We need a seal between a motor's encoder cover and the flat, machined shield that it is screwed to. Coolant spray outside must stay out, to IP65, at up to about 100 °C.

The cover has a bed for it, 1.2 mm deep, and the rim round the bed closes metal to metal. Measured from the motor's axis, the bed is a circle of 36.3 mm radius that runs into a flat-topped platform 38.8 mm wide, whose top is 49.1 mm up with 4.2 mm corners. Inside the bed, the cover opens to a 32.6 mm radius. Under the platform it opens to 34 mm wide and 44.8 mm high. The shield's round pilot, 32.5 mm in radius, passes through the middle. The cover's screws lie outside the bed. Make 20,000 a year.

The bed's depth sets the squeeze: 1.5 mm sheet pressed to 1.2 mm is squeezed 20%, and the metal rim stops it there. NBR stands oil and coolant. A flat ring of constant thickness needs only a steel-rule die.

The outline follows the bed with 0.2 mm of play all round, so the gasket drops in without buckling. The band is 2.5 mm wide. On the round part its inner edge is at 33.6 mm radius, which clears the shield's pilot by 1.1 mm.

A band of 3.1 mm is too wide for the rim to close. Rubber changes its shape but hardly its volume. Taken as a full circle, the round part of such a band holds π × (36.1² − 33.0²) × 1.5 = 1009 mm³ of it, and the closed bed has only π × (36.3² − 32.5²) × 1.2 = 986 mm³ between its wall and the pilot. That gasket fills the room at about 1.23 mm and holds the metal apart. At 2.5 mm the round part holds π × (36.1² − 33.6²) × 1.5 = 821 mm³. It fills 83% of the bed, which leaves room for thick sheet and for swelling in the heat. In the program GASKET_BAND is the band's width; GASKET_W stays at 3.1 mm, because it sets the bed's radius.

Along the platform's straight sides the cover's land is narrower than the band. There the gasket overhangs the opening by about 0.35 mm, and seals on roughly 2 mm, as much as a 3.1 mm band would. I accept that to keep one width all round.

CAD program (CadQuery, mm):

```python
"""Cover gasket."""

import math
import cadquery as cq

FRAME = 100
REAR_FACE_Z = 155.5
END_Z = 199.5
STOCK = 0.5
GASKET_T = 1.5
RECESS_RIM = 0.9
RECESS_CORNER = 4.2
GASKET_PLAY = 0.2
GASKET_W = 3.1  # sets the bed's radius
GASKET_BAND = 2.5  # narrower, so that the rubber has room and the rim can close
COVER_Z = REAR_FACE_Z
COVER_DRAFT = 1
PLATFORM_W = 39
COVER_PILOT_D = 65
COVER_REGISTER_D = COVER_PILOT_D + 0.2


def slope(degrees):
    return math.tan(math.radians(degrees))


COVER_L = END_Z - COVER_Z + STOCK
COVER_FLARE = COVER_L * slope(COVER_DRAFT)


def keyhole(radius, width, top, corner, thickness):
    """The cover's section: a round cup under a square platform."""
    platform = (
        cq.Workplane("XY")
        .moveTo(0, top / 2)
        .rect(width, top)
        .extrude(thickness)
        .edges("|Z and >Y")
        .fillet(corner)
    )
    junction_y = math.sqrt(radius**2 - (width / 2) ** 2)
    return (
        cq.Workplane("XY")
        .circle(radius)
        .extrude(thickness)
        .union(platform)
        .edges("|Z")
        .filter(lambda e: abs(abs(e.Center().x) - width / 2) < 0.01 and abs(e.Center().y - junction_y) < 0.01)
        .fillet(1.5)
    )


def cover_recess(inset, thickness):
    """The gasket's bed; the rim round it bears on the rear shield."""
    grow = COVER_FLARE - RECESS_RIM - inset
    return keyhole(
        COVER_REGISTER_D / 2 + GASKET_W + 3 * GASKET_PLAY - inset,
        PLATFORM_W + 2 * grow,
        FRAME / 2 - RECESS_RIM - inset,
        RECESS_CORNER - inset,
        thickness,
    )


gasket = cover_recess(GASKET_PLAY, GASKET_T).cut(cover_recess(GASKET_PLAY + GASKET_BAND, GASKET_T))

result = gasket
```
